- Turns a starter's rope pulley back after each pull.
- Datum: the pulley's axis and the floor of a round case of 32 mm radius. The pulley's back is 4.6 mm above the floor.
- Fixed end: a 2.8 mm pin at 33.1 mm radius, at one edge of a 14° gap in the case wall.
- Turning end: an arbor of 11 mm radius. It has a rounded nose 2 mm thick, between radii of 9 and 11 mm, that points anticlockwise, with a 2 mm slot inside it. Past the nose the surface drops to 7 mm and rises back over half a turn.
- Pulling turns the arbor anticlockwise by five turns. At least one more must remain before the spring is solid.
- Torque: at least 0.1 N·m at rest and at most 0.3 N·m at full pull. The pulley can be preloaded at assembly.
- Greased, but open to dust. Yearly need: 100,000.

Five turns and a spare in a space only 4.6 mm high call for a flat spiral. I use tempered steel strip, 4 mm wide and 0.5 mm thick.

About 2.85 m of it covers 1,425 mm², half of the 2,837 mm² between arbor and case. Half full is the fill that gives a cased spiral the most turns. It lies at 20 turns at rest, packed toward the case and more open round the arbor, and goes solid at an estimated 26.5.

Its free shape has 13.2 turns, so the rest torque is 8,580 × 42.7 / 2,850 = 0.13 N·m. Five turns on it is 0.22 N·m. The mean bending stress is then 223 × 6 / (4 × 0.5²) = 1,340 MPa, close to the strip's limit, so its life has to be tested.

Both ends are hooks of 1.8 mm radius with 1.5 mm tails. The ends are annealed first, since hard strip would crack at that bend.

CAD program (CadQuery, mm):

```python
"""Rewind spring."""

import cadquery as cq

CASE_R = 32
ARBOR_R = 11
STRIP_W, STRIP_T, STRIP_TURNS, STRIP_PITCH = 4, 0.5, 20, 0.83
HOOK_R = 1.8
HOOK_TAIL = 1.5
SPIRAL_IN, SPIRAL_OUT = ARBOR_R + 0.3, CASE_R - 0.7


def spiral_radii():
    """The strip's distance from the axis at each half turn: open round the arbor, close-packed at the case."""
    halves = 2 * STRIP_TURNS
    slack = SPIRAL_OUT - STRIP_TURNS * STRIP_PITCH - SPIRAL_IN
    return [SPIRAL_OUT - (halves - k) * STRIP_PITCH / 2 - slack * (1 - k / halves) ** 7 for k in range(halves + 1)]


inner, outer = SPIRAL_IN - 2 * HOOK_R, SPIRAL_OUT + 2 * HOOK_R
crossings = [(r * (-1) ** k, 0) for k, r in enumerate(spiral_radii())]

path = cq.Workplane("XY").moveTo(inner, -HOOK_TAIL).lineTo(inner, 0)
for point in (*crossings, (outer, 0)):
    path = path.tangentArcPoint(point, relative=False)
path = path.lineTo(outer, HOOK_TAIL).wire()

result = (
    cq.Workplane("XZ", origin=(0, -HOOK_TAIL, 0))
    .center(inner, STRIP_W / 2)
    .rect(STRIP_T, STRIP_W)
    .sweep(path, transition="transformed")
)
```
